- Front cover of a standing robot's pelvis; it hides a steel plate that joins legs and spine.
- Datum: the middle of that plate's front edge, x forward; heights from the floor.
- Plate: 9.53 thick, 270 wide, its corners rounded to a radius of 12, with M4 threads in its front edge at 58 mm each side, height 1,034.3.
- Waist cover above starts at 1,066. Its buckle hangs down to 1,037 in front, with its back at x = 25.
- Rear half: meets this one at x = -57.
- Thigh covers below: their tops form a V, 962.5 high in the middle and rising 0.32 mm for each mm outward. They must not touch this cover.
- The robot's hanging hands move from 200 mm out on both sides.
- Comes off from the front for access to the leg bolts.
- Ten a year, indoors, handling loads only.

The plate's edge already offers threads, so this cover needs no clamp. Two 13 mm bosses reach back from the skin to the edge. M4 screws pass 4 mm of material there, with their heads in 8.5 mm tunnels from the front. Once the waist cover and its buckle are off, two screws free this one.

The front face stays at x = 23 at most, 2 mm behind the buckle. The top edge ends at 1,065, 1 mm under the waist cover. The lower edge is a V from 964 in the middle, which keeps 1.5 mm above the thighs all the way out.

At its widest the cover measures 332 mm, leaving 34 mm to the hands on each side. The skin is 2.5 mm thick. Two slanting grooves on each side, 4 wide and 1 deep, are decoration.

It is sintered in PA12 and painted. Bosses, V and grooves cost nothing extra that way, and ten covers a year would not repay a mould.

CAD program (CadQuery, mm):

```python
"""Pelvis front. The brief's datum, the plate's front edge, is at x = 65 here; z is the height from the floor."""

import math
import cadquery as cq

BOTH = (1, -1)
CLEAR = {2: 2.4, 3: 3.4, 4: 4.5, 5: 5.5, 6: 6.6, 8: 9, 10: 11}
WALL = 2.5
SEAM = 0.8
LEG_X = 15
STEEL_PLATE = 9.53
POST_TOP = 1020
PELVIS_PLATE, PELVIS_Z = (100, 270), POST_TOP + STEEL_PLATE
PELVIS_SCREW_Y = 58
SPINE_X = 8
PELVIS = [(955, (80, 34), (66, 150), (-46, 150), (-70, 96)), (1020, (88, 36), (62, 166), (-50, 166), (-80, 100)), (1065, (88, 36), (58, 162), (-50, 162), (-82, 98))]
GROIN_Z, GROIN_RISE = 964, 0.32
GROOVE = 1
PELVIS_GROOVES = [(47, 1011, 156, 1055), (46, 993, 156, 1035)]
TRUNK_BLEND = (0.1, 0.34, 0.35, 0.35)
Z = cq.Vector(0, 0, 1)


def blended(corners, shares, z=0):
    """A closed section through corners. shares: the share of each side that a corner takes up."""
    points = [cq.Vector(x, y, z) for x, y in corners]
    arcs = [(p + (points[k - 1] - p) * s, p, p + (points[(k + 1) % len(points)] - p) * s) for k, (p, s) in enumerate(zip(points, shares))]
    edges = []
    for a, b in zip(arcs, [*arcs[1:], arcs[0]]):
        edges += [cq.Edge.makeBezier(list(a)), cq.Edge.makeLine(a[2], b[0])]
    return cq.Wire.assembleEdges(edges)


def even(rows, count):
    """Rows of numbers at even steps, on curves that pass through the given ones and never overshoot."""
    steps = [math.hypot(b[0] - a[0], max(abs(v - u) for u, v in zip(a[1:], b[1:]))) for a, b in zip(rows, rows[1:])]
    rates = [[(v - u) / h for u, v in zip(a, b)] for a, b, h in zip(rows, rows[1:], steps)]
    slopes = [rates[0], *([2 * p * q / (p + q) if p * q > 0 else 0 for p, q in zip(a, b)] for a, b in zip(rates, rates[1:])), rates[-1]]
    out = []
    for i in range(count):
        s, k = i * sum(steps) / (count - 1), 0
        while k < len(steps) - 1 and s > steps[k]:
            s, k = s - steps[k], k + 1
        t, h = s / steps[k], steps[k]
        out.append([(1 + 2 * t) * (1 - t) ** 2 * a + t * (1 - t) ** 2 * h * p + t * t * (3 - 2 * t) * b + t * t * (t - 1) * h * q for a, b, p, q in zip(rows[k], rows[k + 1], slopes[k], slopes[k + 1])])
    return out


def inset(corners, by):
    """An anticlockwise outline with every side moved inward."""
    points, out = [cq.Vector(x, y, 0) for x, y in corners], []
    for k, p in enumerate(points):
        a, b = (Z.cross(d.normalized()) for d in (p - points[k - 1], points[(k + 1) % len(points)] - p))
        q = p + (a + b) * (by / (1 + a.dot(b)))
        out.append((q.x, q.y))
    return out


def hull(rows, blend, wall=0, ends=(-1, 1)):
    """A body lofted through rows, the same on both sides of y = 0. With wall: the room inside it, whose ends are moved by ends."""
    flat = even([[z, *(v for corner in corners for v in corner)] for z, *corners in rows], 7)
    wires = []
    for k, (z, *values) in enumerate(flat):
        half = list(zip(values[::2], values[1::2]))
        corners = half + [(x, -y) for x, y in reversed(half)]
        if wall:
            corners = inset(corners, wall)
            z += ends[0] if k == 0 else ends[1] if k == len(flat) - 1 else 0
        wires.append(blended(corners, [*blend, *reversed(blend)], z))
    return cq.Workplane(obj=cq.Solid.makeLoft(wires))


def bore(x, d, depth):
    """Cylinders on the axes of the plate's front screws, from x forward."""
    z = PELVIS_Z + STEEL_PLATE / 2
    return (
        cq.Workplane("YZ", origin=(x, 0, 0))
        .pushPoints([(t * PELVIS_SCREW_Y, z) for t in BOTH])
        .circle(d / 2)
        .extrude(depth)
    )


def groin(gap):
    """All below the V on which pelvis and thighs meet."""
    low, high = GROIN_Z + gap, GROIN_Z + gap + 200 * GROIN_RISE
    return (
        cq.Workplane("YZ")
        .polyline([(200, 600), (200, high), (0.5, low), (-0.5, low), (-200, high), (-200, 600)])
        .close()
        .extrude(120, both=True)
    )


edge = LEG_X + PELVIS_PLATE[0] / 2
room = hull(PELVIS, TRUNK_BLEND, WALL).cut(bore(edge, 13, 80))
front = cq.Workplane("XY", origin=(SPINE_X + SEAM / 2, 0, 900)).box(200, 400, 200, centered=(False, True, False))

part = (
    hull(PELVIS, TRUNK_BLEND)
    .cut(room)
    .cut(groin(0))
    .cut(bore(edge, CLEAR[4], 5))
    .cut(bore(edge + 4, 8.5, 80))
    .intersect(front)
)

# Grooves in the shell. They go down to the core.
core = hull(PELVIS, TRUNK_BLEND, GROOVE)
width = 4
for s in BOTH:
    for a, b, c, d in PELVIS_GROOVES:
        slab = (
            cq.Workplane("YZ", origin=(20, 0, 0))
            .pushPoints([(s * (a + c) / 2, (b + d) / 2)])
            .slot2D(math.hypot(c - a, d - b) + width, width, s * math.degrees(math.atan2(d - b, c - a)))
            .extrude(100)
        )
        part = part.cut(slab.cut(core))

result = part
```
